Six M6 screws clamp a robot's tilting wrist housing to the output of its reducer. This part lies under their heads, inside the housing.

- Screws: grade 12.9, evenly spaced on a 26 mm circle, heads 10 mm across, 13 kN each.
- Housing: cast aluminium, with 6.6 mm holes; it may be pressed with 100 MPa at the most.
- The joint passes 73 N m at the peak, both ways, by friction.
- Way in: only through a 38 mm bore opposite, in line with the screw circle.
- Screws 20 mm long pass through 7.5 mm of housing and must still hold over at least 8 mm in the output.
- Inside a greased gear room. 500 needed a year.

Straight under their heads the screws would press the aluminium with 78 kN / 266 mm² = 293 MPa, three times what it may bear. One common disc spreads that load. The bore lets 38 mm through, so I make it 37 mm. Less the six holes, 870 mm² remain, and the pressure falls to 90 MPa.

The full clamping force can then stay on: at a friction of 0.15 it carries 78 kN × 0.15 × 13 mm = 152 N m, twice the peak.

The thickness is 4 mm. It has to carry the load from the heads out to the rim, and it leaves 20 - 4 - 7.5 = 8.5 mm of screw in the output. S355 bears the heads' pressure better than plain mild steel. The disc has six 6.6 mm holes and no hole in the middle, where the metal helps to spread the load. It is cut by laser and zinc-plated.

The model, in FreeCAD:

```python
"""J5 clamp washer."""

import math
import FreeCAD as App
import Part
from FreeCAD import Vector

CLEAR = {3: 3.4, 4: 4.5, 5: 5.5, 6: 6.6, 8: 9, 10: 11, 12: 13.5, 16: 17.5}


def polar(r, angle):
    return r * math.cos(math.radians(angle)), r * math.sin(math.radians(angle))


def circle_of(pcd, count, start=0):
    return [polar(pcd / 2, start + 360 * k / count) for k in range(count)]


J5_OUTPUT_BOLTS = circle_of(26, 6)
J5_WASHER = (37, 4)  # six M6 of grade 12.9 press it on with 78 kN, 90 MPa; friction then carries 150 N m

washer = Part.makeCylinder(J5_WASHER[0] / 2, J5_WASHER[1])
holes = [Part.makeCylinder(CLEAR[6] / 2, J5_WASHER[1] + 2, Vector(x, y, -1)) for x, y in J5_OUTPUT_BOLTS]
washer = washer.cut(holes)

result = washer
Part.show(result)
```
